A pedestal is wanted between a lander's deck and the motor can that turns its dish antenna.

- Datum: the antenna's vertical axis, on the deck's top.
- Deck: 3.5 mm of sheet in two layers, with a Ø20 hole on the axis and three Ø3.4 holes on a 38 mm circle.
- Motor can: Ø44, open below. Its lower face must stand 20 mm above the deck. It has three M3 threads, 8 mm deep, on the same circle.
- The motor's lead drops from the can through the Ø20 hole.
- It carries about 0.9 kg, and a turning moment of up to 1 N m.
- The upper deck layer is only 1 mm thick and must not be dented.
- Quantity: one a year. Dry surroundings.

Can, ring and deck share one hole circle, so three long screws from below can clamp all of them. The ring then needs only three Ø3.4 through holes and no threads. An M3 x 30 passes 3.5 mm of deck and 20 mm of ring, and has 6.5 mm left for the can's thread.

It is turned from 6061-T6 bar, since every face is round. The upper part is Ø44, flush with the can. The lowest 8 mm widen to Ø50, which spreads the clamping over more of the thin skin and leaves 4.3 mm of metal outside the screw holes there.

The bore is Ø20 like the deck's hole, so the lead meets no step. Both of its ends are chamfered by 0.5 mm, because the lead may rub there. The 1 N m is held by friction between the clamped faces: it asks only 1 / 0.019 = 53 N at the screw circle.

CAD program (FreeCAD, mm):

```python
"""Dish foot."""

from math import cos, radians, sin

import FreeCAD as App
import Part
from FreeCAD import Vector

CLEAR = {2: 2.4, 2.5: 2.9, 3: 3.4, 4: 4.5, 5: 5.5, 6: 6.6, 8: 9}
LEAD = 0.5  # lead-in chamfer
CAN_D = 44
CAN_PCD = 38
DISH_FOOT_D, DISH_FOOT_H = 50, 20
Z = Vector(0, 0, 1)


def polar(r, angle, z=0):
    return Vector(r * cos(radians(angle)), r * sin(radians(angle)), z)


def circle_of(pcd, count, z=0, start=0):
    return [polar(pcd / 2, start + 360 * k / count, z) for k in range(count)]


def holes(shape, points, out, d, depth):
    return shape.cut([Part.makeCylinder(d / 2, depth, p, out * -1) for p in points])


def half_section(*corners):
    """The section of a turned piece by (diameter, z); a corner (diameter, z, c) is chamfered."""
    points = [Vector(c[0] / 2, 0, c[1]) for c in corners]
    outline = []
    for k, c in enumerate(corners):
        p = points[k]
        if len(c) > 2:
            before = points[k - 1] - p
            after = points[(k + 1) % len(points)] - p
            outline.append(p + before * (c[2] / before.Length))
            outline.append(p + after * (c[2] / after.Length))
        else:
            outline.append(p)
    return Part.Face(Part.makePolygon(outline + [outline[0]]))


section = half_section((20, 0, LEAD), (DISH_FOOT_D, 0), (DISH_FOOT_D, 8, 1), (CAN_D, 8), (CAN_D, DISH_FOOT_H, LEAD), (20, DISH_FOOT_H, LEAD))
part = section.revolve(Vector(0, 0, 0), Z, 360)
part = holes(part, circle_of(CAN_PCD, 3), Z * -1, CLEAR[3], DISH_FOOT_H)

result = part
Part.show(result)
```
